- Locks a drone's folding arm straight, by hand and without play. Datum: hinge axis; x runs outboard along the arm.
- Inboard half: male thread M40 × 3 from x = -42 to -27, cut 0.25 mm under size as room for hard anodising and dry film. Behind it, a stop step at x = -103.
- Outboard half: 40 mm body from x = 23, with a rubber ring at x = 26, then a cone of 15° half angle from 40 mm at x = 28.1 to 43 mm at x = 33.7.
- Open, nothing may lie outboard of x = -17, where the outer half's tails swing.
- The folded half's end face lies 23 mm below the arm's axis, and the part must pass above it, to clamp the folded half's two bars at x = -8.
- Load when locked: 165 N across the arm at x = 343.
- Used wet and gritty, at every packing. 240 a year.

From the stop at x = -103 to the limit at x = -17 there is room for 86 mm, and the sleeve uses all of it. Shut, its nose is at x = 32 and it still covers the whole male thread. The stroke is 49 mm, about 16 turns.

The mouth has the same 15° cone as the arm and jams on it, which takes up the play. The thread stops 1 mm short of the outboard body, and the bore there is 40.2 mm, so only the cone bears.

The hinge moment is 165 N × 0.343 m = 57 N m. The cone, 30 mm from the hinge, passes it to the sleeve as a side force of 1.9 kN. The moment is largest where the male thread takes hold, at x = -27: 1.9 kN × 57 mm = 108 N m, which gives 55 MPa in the 43 mm barrel. Its wall over the thread is only 1.5 mm, and a dent would jam it, so I choose the harder 7075-T6.

It is turned with thread and cone in one chucking, to keep them in line. Hard anodising, dry film and grease prevent galling. The grip is knurled. The nose, 45 mm across, clears the folded half by 0.5 mm.

The model, in build123d:

```python
"""Lock sleeve. Screwed out over the fold, it jams on the cone of the knuckle, the arm's outboard half; screwed against the bars of a folded arm, it clamps that. The grip is knurled, the thread greased.

Here x = 0 is the sleeve's inboard end, which lies 54 mm inboard of the hinge axis when the sleeve is shut."""

import math
from build123d import *

FOLD_THREAD = 40
SLEEVE_L = 86
SLEEVE_D = 43
GRIP_D = 45
GRIP_L = 24
NOSE_L = 9
SLEEVE_BORE, SEAT_ANGLE, SEAT_L = FOLD_THREAD + 0.2, 15, 3.5  # the nose jams on a cone, which takes up all play
SEAT_DRAW = 1  # the shut sleeve's thread ends this far short of the knuckle, so that only the cone bears


def section(corners, axis=Axis.Z):
    """The half section of a turned piece, from (diameter, place along the axis) corners."""
    with BuildSketch(Plane.XZ) as sketch:
        Polygon(*[(d / 2, s) if axis == Axis.Z else (s, d / 2) for d, s in corners], align=None)
    return sketch.sketch


SEAT_MOUTH = SLEEVE_BORE + 2 * SEAT_L * math.tan(math.radians(SEAT_ANGLE))
BARREL_L = SLEEVE_L - NOSE_L
SLEEVE_THREAD_L = BARREL_L - SEAT_DRAW
SLEEVE_OUTSIDE = [(GRIP_D - 2, 0), (GRIP_D, 1), (GRIP_D, GRIP_L - 1), (SLEEVE_D, GRIP_L), (SLEEVE_D, BARREL_L - 3), (GRIP_D, BARREL_L), (GRIP_D, SLEEVE_L)]
SLEEVE_INSIDE = [(FOLD_THREAD, 0), (FOLD_THREAD, SLEEVE_THREAD_L), (SLEEVE_BORE, SLEEVE_THREAD_L), (SLEEVE_BORE, SLEEVE_L - SEAT_L), (SEAT_MOUTH, SLEEVE_L)]

with BuildPart() as part:
    revolve(section(SLEEVE_OUTSIDE + SLEEVE_INSIDE[::-1], Axis.X), Axis.X)

result = part.part
```
